- Carries the two feet on one side of a delivery drone and passes their load to a single leg in the middle.
- Positions are from the middle. The feet's axes are at ±170 mm.
- Each foot post has a 16.1 mm seat for the skid, from ±142 to ±160 mm, with a horizontal 3 mm pin at ±150 mm.
- The leg's tee has a 16.1 mm bore and covers ±22 mm. Its 3 mm pin is at +15 mm.
- The leg leans 4° sideways, its top toward the drone, while the foot posts stand plumb, so the tee's pin is turned 4° from the other two, with its outer end the higher. Plus is to the left as one looks outward from the drone.
- Worst landing: 147 N upward and 74 N sideways on each foot, at the ground, 46 mm below the skid's axis.
- Wet ground and grit. 400 a year.

This is a beam held in the middle and loaded at both ends. The worst bending is at the edge of the tee: √(147² + 74²) = 165 N, times 148 mm, is 24.4 N m.

I use 7075 tube, 16 × 1 mm. Its section modulus is 166 mm³, so the stress is 147 MPa, with a wide margin to yield. The twist from the sideways force adds only 10 MPa of shear. It runs through the tee in one piece, so the bending moments from the two feet balance within the tube and don't load the tee.

It is sawn to 320 mm and butts against the bottom of both foot seats, which sets the distance between the feet.

Three 3.05 mm holes go through both walls. All are horizontal or nearly so, close to the tube's neutral line, where a vertical load stresses them least. The one at 15 mm is drilled 4° off the others. A jig sets that angle, and with it the feet stand plumb under a leaning leg.

CAD program (build123d, mm):

```python
"""Skid. Y runs along it from the middle, X points away from the drone, Z up."""

from build123d import *

TUBE_WALL = 1
FOOT_Y = 170
POST_D = 20
SKID_D = 16
SPLAY = 4
POST_PIN = 20
SKID_PIN = 15
DOWEL_HOLE = 3.05
X, Y, Z = Vector(1, 0, 0), Vector(0, 1, 0), Vector(0, 0, 1)
CUT = Mode.SUBTRACT
STANDING = (Align.CENTER, Align.CENTER, Align.MIN)


def boss(d, length, *places, way=Z, mode=Mode.ADD):
    with Locations(*[Plane(p, z_dir=way).location for p in places]):
        Cylinder(d / 2, length, align=STANDING, mode=mode)


def bore(d, length, *places, way=Z):
    boss(d, length, *places, way=way, mode=CUT)


SKID_L = 2 * FOOT_Y - POST_D
SKID_HOLES = [(FOOT_Y - POST_PIN, X), (POST_PIN - FOOT_Y, X), (SKID_PIN, X.rotate(Axis.Y, -SPLAY))]

with BuildPart() as skid:
    boss(SKID_D, SKID_L, (0, -SKID_L / 2, 0), way=Y)
    bore(SKID_D - 2 * TUBE_WALL, SKID_L, (0, -SKID_L / 2, 0), way=Y)
    for y, way in SKID_HOLES:
        bore(DOWEL_HOLE, 2 * SKID_D, Y * y - way * SKID_D, way=way)

result = skid.part
```
